Frame and oil tank (one litre) of a six-stop index table. Millimetres, from the dial's axis and the bed:

- Bed: four 3/8 in bolts, 76.2 to each side, 88.9 in front and 177.8 behind; two 5/16 in dowels, 48 to each side, 177.8 behind.
- Dial bearing, 117.5 up: outer ring 181.6 × 190.5, under a 220 retainer. On a 204 circle: dowel 6 left, eccentric 8 right, six M6 from 30°.
- Dial's hub: turns within radius 86, and within 85.4 from 110 up down to 41.
- Fixed centre tube: 52, pressed in from below.
- Camshaft, left to right: 107.95 behind, 57.15 up. Its cartridges have 78 spigots, seat 82 out and take four M6 on 93. The 76.2 cam enters endways; locknuts, up to 50 out, are tightened from below.
- Switch arm: 60 right, 163 behind.
- Dial loads: 10,500 N down, 4,200 N sideways, 373 N m tilting.

We need 400 a year, for indoor use.

One casting seats both the dial's retainer and the camshaft's cartridges, so their centres don't depend on a joint between two housings. It is sand-cast in A356, then milled and bored. The mould parts at the middle plane with 1° of draft, and a core forms the oil room.

- **Tub:** 6 mm walls, 87.5 mm in radius inside. The top 9 mm is machined out to 89 mm, which gives the hub 3 mm of clearance and stays inside the bearing ring's 90.8 mm. Below that, the hub's 85.4 mm leaves 2.1 mm to the cast wall, which must cover the core's shift.
- **Top:** the outer ring stands directly on it. Thrust presses with about 10,500 / 2,300 mm² = 4.6 MPa. Behind the tub, where the cam room opens, a 19.5 mm roof carries the ring.
- **Side bores:** 78 mm, so the 76.2 mm cam passes through the cartridges' own seats.
- **Floor:** a 104 × 58 mm opening reaches both locknuts.
- **Feet:** the underside lies 6.5 mm above the bed, so only the machined soles touch, and a cover fits beneath the opening.

CAD program (build123d, mm):

```python
"""Housing."""

import math
from build123d import *

DIAL_Z = 152.4
CAM_Y, CAM_Z = 107.95, 57.15
M5 = (5, 0.8)
M6 = (6, 1)
UNC_1_4 = (6.35, 1.27)
NPT_1_8, NPT_1_4, NPT_3_8 = (10.3, 0.941), (13.7, 1.411), (17.1, 1.411)  # without their taper of 1 in 16
PIPE_DRILLS = {NPT_1_8: 8.7, NPT_1_4: 11.1, NPT_3_8: 14.7}
DRAFT = 1
SLOPE = math.tan(math.radians(DRAFT))
CAST_R, COVE = 3, 2  # a casting's inside corners: the usual radius, and the least
MOUTH, EDGE, LEAD_IN = 0.3, 0.5, 1  # chamfers: on holes, on edges, and where a seal or a fit goes in
DOWEL_5_16 = 7.94
M6_DEPTH = 12.5
TUB_R, TUB_ROOM_R, TUB_FILLET = 93.5, 87.5, 3.5
UNDER_Z, FLOOR_Z = 6.5, 14.5
TUB_MOUTH = (178, 9)  # diameter and depth, clear of the dial's hub
FLANGE_R, FLANGE_LOW_Z, FLANGE_Z = 127, 101, 117.5
FLANGE_CIRCLE, FLANGE_ANGLES = 238.1, (-145, -90, -35, 60, 120)
FOOT_X, FOOT_IN_X, FOOT_Z, FOOT_CORNER = 87.5, 38, 16.5, 10
FOOT_FRONT_Y, FOOT_END_Y = -101.5, -42
REAR_FOOT_Y, REAR_FOOT_Z, REAR_FOOT_CORNER = (156, 189), 20.5, 8
BOLT_X, BOLT_YS, BOLT_HOLE = 76.2, (-88.9, 177.8), 10.3
FOOT_DOWEL_X = 48
BOX_X, BOX_BACK_Y, BOX_Z, BOX_CORNER, WAIST_R = 67, 165, 112.5, 4, 20
BOX_ROOM_X, BOX_ROOM_Y, BOX_ROOM_Z, BOX_ROOM_CORNER = 56, 155, 98, 24
PANEL_W, PANEL_Y, PANEL_Z = 80, 162, 42  # the recess in the cam box's back
NAME_PAD, NAME_PAD_Y = (56, 18), 147
BOSS_X, BOSS_R, BOSS_BORE, BOSS_EAR_R, BOSS_THREAD_DEPTH = 82, 46, 78, 7.5, 17.5
TUBE_BOSS_R, TUBE_BOSS_Z, TUBE_SEAT, TUBE_COLLAR = 40, 36, 52, (55.5, 3)
SIGHT_Y = -96.5
SIGHT_Z = 56
SIGHT_BOSS_R = 12
SIGHT_BLEND, SIGHT_ROUND, HOUSING_SEAM = 2, 0.9, 0.3
PLUG_Y, PLUG_BOSS_R, PLUGS = 168, 11, ((-18, 88), (18, 25))  # fill and drain: x, z
SIDE_BOSS_ANGLE, SIDE_BOSS_OUT = 20, 96.5  # spare level bosses for wall mounting
HATCH_Y = 110
HATCH = (104, 58)
COVER_THREAD_DEPTH = 9.5
COVER_BOSS = (5.5, 7.5)
COVER_SCREWS = [(x, y) for x in (-58, 0, 58) for y in (-36, 36)]
RING_R = 110
RING_CIRCLE = 204
RING_SCREWS = 6
RING_DOWEL = (6, 24)
RING_DOWEL_IN = 10
ECCENTRIC_SEAT = 8
DRIFT_HOLE = 4  # under dowel and eccentric: each can be driven out, but can't drop through
HOLE_ANGLE = 30
CARTRIDGE_CIRCLE = 93
BRACKET_Y = 163
BRACKET_X = (48, 169)
BRACKET_H = 45
BRACKET_SCREW_X, BRACKET_SCREW_PITCH, BRACKET_THREAD_DEPTH = 60, 30, 12.5
BRACKET_SEAT, BRACKET_SEAT_CORNER = (BRACKET_X[0] - 2, BRACKET_Y, CAM_Z - BRACKET_H / 2 - 2), 6  # its lower inner corner
UP = (Align.CENTER, Align.CENTER, Align.MIN)
DOWN = (Align.CENTER, Align.CENTER, Align.MAX)
LEAN = Rot(0, DRAFT, 0)  # of a level face of the housing, away from the parting


def polar(radius, angle):
    return radius * math.cos(math.radians(angle)), radius * math.sin(math.radians(angle))


def outline(points):
    """A flat face through the points, facing up."""
    face = Face(Wire.make_polygon(points))
    return face if face.normal_at().Z > 0 else Face(Wire.make_polygon(points[::-1]))


def half_section(*points):
    """The section (radius, z) of a piece that is round about z."""
    return Plane.XZ * outline(points)


def drilled(d, depth):
    """A hole with a chamfered mouth and a drill point, from z = 0 down."""
    return Solid.revolve(half_section((0, 0), (d / 2 + MOUTH, 0), (d / 2, -MOUTH), (d / 2, -depth), (0, -depth - 0.3 * d)), 360, Axis.Z)


def tap_drill(thread):
    return PIPE_DRILLS.get(thread, round(thread[0] - thread[1], 1))


def tapped(thread, depth, drill_depth=None):
    """A thread from z = 0 down, drilled two pitches deeper or to the depth given."""
    d, pitch = thread
    core, floor = tap_drill(thread) / 2, -(drill_depth or depth + 2 * pitch)
    return Solid.revolve(half_section((0, 0), (d / 2 + MOUTH, 0), (d / 2, -MOUTH), (d / 2, -depth), (core, -depth), (core, floor), (0, floor - 0.6 * core)), 360, Axis.Z)


def bored(d, depth, lead_in=LEAD_IN):
    """A flat-bottomed seat with its lead-in, from z = 0 down."""
    return Solid.revolve(half_section((0, 0), (d / 2 + lead_in, 0), (d / 2, -lead_in), (d / 2, -depth), (0, -depth)), 360, Axis.Z)


def cast_boss(radius, height=5):
    """A low boss with a rounded rim and a flared foot, from its face at z = 0 down."""
    with BuildPart() as boss:
        with BuildSketch(Plane.XZ):
            add(outline([(0, 0), (radius, 0), (radius + 0.6, -2), (radius + 1.5 * height - 2.4, -height), (0, -height)]))
            fillet(vertices().filter_by_position(Axis.X, radius - 1, radius + 1), 1.2)
        revolve()
    return boss.part


def cartridge_outline():
    with BuildSketch() as flange:
        Circle(BOSS_R)
        with PolarLocations(CARTRIDGE_CIRCLE / 2, 4, 45):
            Circle(BOSS_EAR_R)
        fillet([v for v in flange.vertices() if abs(math.hypot(v.X, v.Y) - BOSS_R) < 0.01 and abs(v.Y) > 1], 5.5)
    return flange.sketch


def housing_plan():
    """Half of the tub and the cam box, from above."""
    with BuildSketch() as plan:
        Circle(TUB_R)
        add(outline([(0, 0), (BOX_X, 0), (BOX_X, BOX_BACK_Y - BOX_X * SLOPE), (0, BOX_BACK_Y)]))
        split(bisect_by=Plane.YZ)
        fillet(vertices().sort_by_distance((BOX_X, BOX_X, 0))[0], WAIST_R)
        fillet(vertices().sort_by_distance((BOX_X, BOX_BACK_Y, 0))[0], BOX_CORNER)
    return plan.sketch


def front_foot_outline():
    lean = FOOT_X * SLOPE
    with BuildSketch() as foot:
        add(outline([(0, FOOT_END_Y + lean), (0, FOOT_FRONT_Y), (FOOT_X, FOOT_FRONT_Y + lean), (FOOT_X, FOOT_END_Y)]))
        fillet(vertices().sort_by_distance((FOOT_X, FOOT_FRONT_Y, 0))[0], FOOT_CORNER)
        fillet(vertices().sort_by_distance((FOOT_X, FOOT_END_Y, 0))[0], FOOT_CORNER / 2)
    return foot.sketch


def rear_foot_outline():
    (front, back), lean = REAR_FOOT_Y, (FOOT_X - FOOT_IN_X) * SLOPE
    with BuildSketch() as foot:
        add(outline([(FOOT_IN_X, front), (FOOT_X, front + lean), (FOOT_X, back - lean), (FOOT_IN_X, back)]))
        fillet(foot.vertices(), REAR_FOOT_CORNER)
    return foot.sketch


def off_parting(edges):
    """Those edges of the housing's half that lie neither in the parting nor in the machined top and soles."""
    return [edge for edge in edges if edge.center().X > 0.1 and 0.1 < edge.center().Z < FLANGE_Z - 0.1]


def cast_foot(sole, height):
    with BuildPart() as foot:
        extrude(sole, height + 1)
        split(bisect_by=Plane(Pos(0, 0, height) * LEAN), keep=Keep.BOTTOM)
        fillet(off_parting(faces().sort_by(Axis.Z)[-1].edges()), 1)
    return foot.part


def flanged_half():
    with BuildPart() as flange:
        with BuildSketch(Plane.XY.offset(FLANGE_Z)):
            Circle(FLANGE_R)
            Rectangle(2 * RING_R, FLANGE_R + 1, align=(Align.CENTER, Align.MAX), mode=Mode.INTERSECT)
            fillet(vertices().filter_by_position(Axis.Y, -TUB_R, -1), 12)
            Circle(RING_R)
            split(bisect_by=Plane.YZ)
        extrude(amount=FLANGE_LOW_Z - FLANGE_Z - 1)
        split(bisect_by=Plane(Pos(0, 0, FLANGE_LOW_Z) * LEAN.inverse()))
        fillet(off_parting(faces().sort_by(Axis.Z)[0].edges()), 1.5)
    with BuildPart() as half:
        extrude(housing_plan(), FLANGE_Z)
        add(flange.part)
        fillet(off_parting(half.edges(Select.NEW)), TUB_FILLET)
    return half.part


def housing_body():
    """The casting's outside. It parts at x = 0 and has draft to both sides; a core forms its back."""
    with BuildPart() as over_roof:
        Box(2 * BOX_X, 2 * BOX_BACK_Y, DIAL_Z, align=Align.MIN)
        Cylinder(FLANGE_R, DIAL_Z, align=UP, mode=Mode.SUBTRACT)
        split(bisect_by=Plane(Pos(0, 0, BOX_Z) * LEAN))
        fillet(edges().filter_by(GeomType.ELLIPSE), CAST_R)
    with BuildPart() as body:
        extrude(housing_plan(), FLANGE_Z)
        extrude(on_camshaft(BOSS_X) * cartridge_outline(), BOX_ROOM_X - BOSS_X, taper=-DRAFT)
        fillet(body.edges(Select.NEW), CAST_R)
        add(cast_foot(rear_foot_outline(), REAR_FOOT_Z))
        fillet(off_parting(body.edges(Select.NEW)), CAST_R)
        add(cast_foot(front_foot_outline(), FOOT_Z))
        fillet(off_parting(body.edges(Select.NEW)), TUB_FILLET)
        add(flanged_half())
        # The cam box's roof and the pad for the nameplate
        add(over_roof.part, mode=Mode.SUBTRACT)
        fillet(body.edges().sort_by_distance((BOX_X, NAME_PAD_Y, BOX_Z))[0], COVE)
        with BuildSketch(Plane(Pos(0, NAME_PAD_Y, BOX_Z) * LEAN).offset(-1)):
            RectangleRounded(*NAME_PAD, 4)
        extrude(amount=2, taper=45)
        split(bisect_by=Plane.YZ)
        # Only the soles reach below the underside
        with BuildSketch():
            Rectangle(2 * FLANGE_R, 4 * FLANGE_R)
            add([front_foot_outline(), rear_foot_outline()], mode=Mode.SUBTRACT)
            Rectangle(2 * FOOT_IN_X, 2 * FLANGE_R)
        extrude(amount=UNDER_Z, mode=Mode.SUBTRACT)
        with Locations(Plane((*polar(SIDE_BOSS_OUT, SIDE_BOSS_ANGLE), CAM_Z), z_dir=polar(1, SIDE_BOSS_ANGLE))):
            add(cast_boss(PLUG_BOSS_R))
        mirror(about=Plane.YZ)
        with Locations(SIGHT_PLACE):
            Cone(SIGHT_BOSS_R + 1, SIGHT_BOSS_R, -SIGHT_Y - TUB_ROOM_R, align=DOWN)
        fillet(body.edges(Select.NEW), SIGHT_BLEND)
        fillet(body.faces().sort_by_distance(SIGHT_PLACE.position)[0].edges(), SIGHT_ROUND)
        # The parting's seam down the front
        for y, low, high in ((-TUB_R, FOOT_Z, FLANGE_LOW_Z), (-FLANGE_R, FLANGE_LOW_Z + COVE, FLANGE_Z - LEAD_IN), (FOOT_FRONT_Y, UNDER_Z + LEAD_IN, FOOT_Z - COVE)):
            with BuildSketch(Plane.XY.offset(low)):
                add(outline([(0, y - HOUSING_SEAM), (3 * HOUSING_SEAM, y + HOUSING_SEAM), (-3 * HOUSING_SEAM, y + HOUSING_SEAM)]))
            extrude(amount=high - low)
        # The back's recess and the plugs' bosses
        with BuildSketch(Plane((0, PANEL_Y, PANEL_Z), (-1, 0, 0), (0, 1, 0))):
            RectangleRounded(PANEL_W, BOX_Z, 6, align=(Align.CENTER, Align.MIN))
        extrude(amount=BOX_BACK_Y - PANEL_Y + 1, taper=-30, mode=Mode.SUBTRACT)
        fillet(body.edges().sort_by_distance((PANEL_W / 2, PANEL_Y, CAM_Z))[0], COVE)
        with Locations(*plug_places()):
            add(cast_boss(PLUG_BOSS_R, PLUG_Y - PANEL_Y + 0.5))
    return body.part


def housing_room():
    """The cored oil room."""
    with BuildPart() as cam_room:
        with BuildSketch(Plane.XY.offset(FLOOR_Z)):
            with Locations((0, HATCH_Y)):
                RectangleRounded(2 * BOX_ROOM_X, 2 * (BOX_ROOM_Y - HATCH_Y), BOX_ROOM_CORNER)
        extrude(amount=BOX_ROOM_Z - FLOOR_Z)
        fillet(cam_room.edges().filter_by(Plane.XY), TUB_FILLET)
    with BuildPart() as room:
        with BuildSketch(Plane.XZ):
            add(outline([(0, TUBE_BOSS_Z), (TUBE_BOSS_R, TUBE_BOSS_Z), (TUBE_BOSS_R + 2, FLOOR_Z), (TUB_ROOM_R, FLOOR_Z), (TUB_ROOM_R, FLANGE_Z), (0, FLANGE_Z)]))
            fillet([v for v in vertices() if v.X > 0 and v.Y < FLANGE_Z], TUB_FILLET)
        revolve()
        add(cam_room.part)
        # The cover's corner screws end in the walls, and its middle ones in bosses
        with Locations(*[(x, HATCH_Y + y, FLOOR_Z + COVER_BOSS[1]) for x, y in COVER_SCREWS if x == 0]):
            add(cast_boss(*COVER_BOSS), mode=Mode.SUBTRACT)
        extrude(Pos(0, HATCH_Y, UNDER_Z) * hatch_outline(), FLOOR_Z + 2)
    return room.part


def hatch_outline():
    with BuildSketch() as hatch:
        RectangleRounded(*HATCH, 10)
    return hatch.sketch


def bracket_seat():
    with BuildSketch(Plane(BRACKET_SEAT, (1, 0, 0), (0, -1, 0))) as seat:
        RectangleRounded(BOX_X, BOX_Z, BRACKET_SEAT_CORNER, align=Align.MIN)
    return seat.sketch


def on_camshaft(x, side=1):
    """z along the camshaft toward that side, and x to the rear."""
    return Location(Plane((x, CAM_Y, CAM_Z), (0, 1, 0), (side, 0, 0)))


def both_ends(x):
    return [on_camshaft(x), on_camshaft(-x, -1)]


def circle_of(place, diameter, count=4, start=45):
    return [place * Pos(*polar(diameter / 2, start + k * 360 / count)) for k in range(count)]


def flange_threads():
    """Thread, depth if blind, and place of each tapped hole in the housing's top."""
    holes = [(M6, polar(RING_CIRCLE / 2, HOLE_ANGLE + k * 360 / RING_SCREWS)) for k in range(RING_SCREWS)]
    holes += [(UNC_1_4, polar(FLANGE_CIRCLE / 2, angle)) for angle in FLANGE_ANGLES]
    return [(size, M6_DEPTH if y > TUB_R else None, (x, y)) for size, (x, y) in holes]


def bolt_places():
    return [Pos(side * BOLT_X, y, z) for y, z in zip(BOLT_YS, (FOOT_Z, REAR_FOOT_Z)) for side in (1, -1)]


def foot_dowel_places():
    return [Location((side * FOOT_DOWEL_X, BOLT_YS[1], 0), (180, 0, 0)) for side in (1, -1)]


def plug_places():
    """Fill and drain of the indexer."""
    return [Location((x, PLUG_Y, z), (-90, 0, 0)) for x, z in PLUGS]


def bracket_screw_places(y):
    return [Location((BRACKET_SCREW_X, y, CAM_Z + side * BRACKET_SCREW_PITCH / 2), (-90, 0, 0)) for side in (1, -1)]


def ring_pin_places(z):
    """The eccentric and the dowel."""
    return circle_of(Pos(0, 0, z), RING_CIRCLE, 2, 0)


SIGHT_PLACE = Location((0, SIGHT_Y, SIGHT_Z), (90, 0, 0))

flange_t = FLANGE_Z - FLANGE_LOW_Z
with BuildPart() as housing:
    add(housing_body())
    add(housing_room(), mode=Mode.SUBTRACT)
    # Seats of the cartridges and the centre tube
    with Locations(*both_ends(BOSS_X)):
        add(bored(BOSS_BORE, BOSS_X - 1), mode=Mode.SUBTRACT)
        with PolarLocations(CARTRIDGE_CIRCLE / 2, 4, 45):
            add(tapped(M6, BOSS_THREAD_DEPTH), mode=Mode.SUBTRACT)
    with Locations(Location((0, 0, UNDER_Z), (180, 0, 0))):
        add([bored(TUBE_COLLAR[0] + EDGE, TUBE_COLLAR[1], LEAD_IN + EDGE), Pos(0, 0, -TUBE_COLLAR[1]) * bored(TUBE_SEAT, TUBE_BOSS_Z, EDGE)], mode=Mode.SUBTRACT)
    # The top face: its threads go through the flange, and are blind over the cam box
    with Locations((0, 0, FLANGE_Z)):
        add(bored(*TUB_MOUTH, EDGE), mode=Mode.SUBTRACT)
        for place, seat in zip(ring_pin_places(0), (ECCENTRIC_SEAT, RING_DOWEL[0])):
            add([place * drilled(seat, RING_DOWEL_IN), place * drilled(DRIFT_HOLE, flange_t)], mode=Mode.SUBTRACT)
        add([Pos(at) * tapped(size, depth or flange_t) for size, depth, at in flange_threads()], mode=Mode.SUBTRACT)
    with Locations(*bolt_places()):
        add(bored(BOLT_HOLE, REAR_FOOT_Z, LEAD_IN + BOLT_X * SLOPE), mode=Mode.SUBTRACT)
    with Locations(*foot_dowel_places()):
        add(drilled(DOWEL_5_16, REAR_FOOT_Z), mode=Mode.SUBTRACT)
    with Locations(Location((0, HATCH_Y, UNDER_Z), (180, 0, 0))), Locations(*COVER_SCREWS):
        add(tapped(M5, COVER_THREAD_DEPTH), mode=Mode.SUBTRACT)
    # Oil ports
    with Locations(SIGHT_PLACE):
        add(tapped(NPT_3_8, -SIGHT_Y - TUB_ROOM_R + 1), mode=Mode.SUBTRACT)
    with Locations(*plug_places()):
        add(tapped(NPT_1_4, PLUG_Y - BOX_ROOM_Y + 1), mode=Mode.SUBTRACT)
    # Milled seat of the switch bracket
    extrude(bracket_seat(), -10, mode=Mode.SUBTRACT)
    with Locations(*bracket_screw_places(BRACKET_Y)):
        add(tapped(M6, BRACKET_THREAD_DEPTH), mode=Mode.SUBTRACT)

result = housing.part
```
